Referees need to see a robot's status lamp, which stands beside a sloping brace on the elevator. This part holds it there.

- The brace has a flat side face 25 mm wide. One M5 screw comes through it and stands out 10 mm.
- The lamp stands upright. Its axis is 34 mm out from that face and 15.7 mm to one side of the screw.
- The lamp has a 22 mm threaded neck, 30 mm long, under a 30 mm collar. A nut 29 mm across and 6 mm high holds it from below.
- The lamp weighs 40 g. Apart from that there is only the shaking of a robot that gets rammed.
- The robot is used indoors, and one bracket is made a year.

With a 40 g lamp, shape matters more than strength. A ring on a short arm, offset to one side, would waste most of a milled block, so it is sintered in PA12.

The ring is 34 mm across with a 22.4 mm hole, which leaves 5.8 mm of wall and a full seat for the 30 mm collar and the 29 mm nut. It is 14 mm thick. With the 6 mm nut that takes 20 mm of the 30 mm neck.

The arm is 14 mm square, and its flat end bears on the brace. A 6 mm hole, 12 mm deep, takes a melted-in M5 insert, since a screw cut straight into nylon would wear its thread. The hole ends more than 10 mm short of the lamp's. A single screw lets the lamp be set upright on the sloping brace; only friction then keeps it from turning.

The part in build123d (millimetres):

```python
"""Lamp bracket."""

import math
from build123d import *

def polar(radius, angle, centre=(0, 0)):
    return centre[0] + radius * math.cos(math.radians(angle)), centre[1] + radius * math.sin(math.radians(angle))


def heading(a, b):
    return math.degrees(math.atan2(b[1] - a[1], b[0] - a[0]))


CORNER = 3  # radius that rounded() takes if none is given
BRACE_TOP = (216, 962)
BRACE_LEAN = 8.5
LAMP_AT, LAMP_BOLT, LAMP_LUG, LAMP_SHELF = (258, 34), 178, 14, 14


def joined(arcs):
    """A face from corner arcs (start, middle, end) and the straight lines between them."""
    edges = []
    for (a, m, b), (following, _, _) in zip(arcs, arcs[1:] + arcs[:1]):
        if math.dist(a, b) > 1e-6:
            edges.append(Edge.make_three_point_arc(a, m, b))
        if math.dist(b, following) > 1e-6:
            edges.append(Edge.make_line(b, following))
    face = Face(Wire(edges))
    return face if face.normal_at().Z > 0 else -face


def rounded(points, radius=CORNER):
    """A polygon with rounded corners; a point may bring its own radius."""
    arcs = []
    for before, p, after in zip(points[-1:] + points[:-1], points, points[1:] + points[:1]):
        r, a, b = p[2] if len(p) > 2 else radius, heading(p, before), heading(p, after)
        half = ((b - a + 180) % 360 - 180) / 2
        leg, deep = r / abs(math.tan(math.radians(half))), r / abs(math.sin(math.radians(half))) - r
        arcs.append((polar(leg, a, p), polar(deep, a + half, p), polar(leg, b, p)))
    return joined(arcs)


def box_corners(x0, x1, y0, y1):
    return [(x0, y0), (x1, y0), (x1, y1), (x0, y1)]


def disc(diameter, at=(0, 0)):
    return Face(Wire.make_circle(diameter / 2, Plane((*at, 0))))


def boss(faces, start, end, plane=Plane.XY, mode=Mode.ADD):
    """Extrudes flat faces between two levels over a plane."""
    faces = faces if isinstance(faces, list) else [faces]
    extrude([f.moved(plane.offset(start).location) for f in faces], amount=end - start, dir=plane.z_dir, mode=mode)


def pocket(faces, start=-100, end=100, plane=Plane.XY):
    boss(faces, start, end, plane, Mode.SUBTRACT)


def drill(points, diameter, start=-100, end=100, plane=Plane.XY):
    pocket([disc(diameter, p) for p in points], start, end, plane)


def brace_point(along, across=0):
    """x and z of a point on the diagonal brace, measured down from its top."""
    return polar(across, BRACE_LEAN, polar(along, BRACE_LEAN - 90, BRACE_TOP))


lamp = (LAMP_AT[0] - brace_point(LAMP_BOLT)[0], LAMP_AT[1])
with BuildPart() as bracket:
    boss(rounded(box_corners(-LAMP_LUG / 2, LAMP_LUG / 2, 0, lamp[1]), 1), -LAMP_SHELF / 2, LAMP_SHELF / 2)
    boss(disc(34, lamp), -LAMP_SHELF / 2, LAMP_SHELF / 2)
    drill([lamp], 22.4)
    drill([(0, 0)], 6, -12, 0, Plane.XZ)

result = bracket.part
```
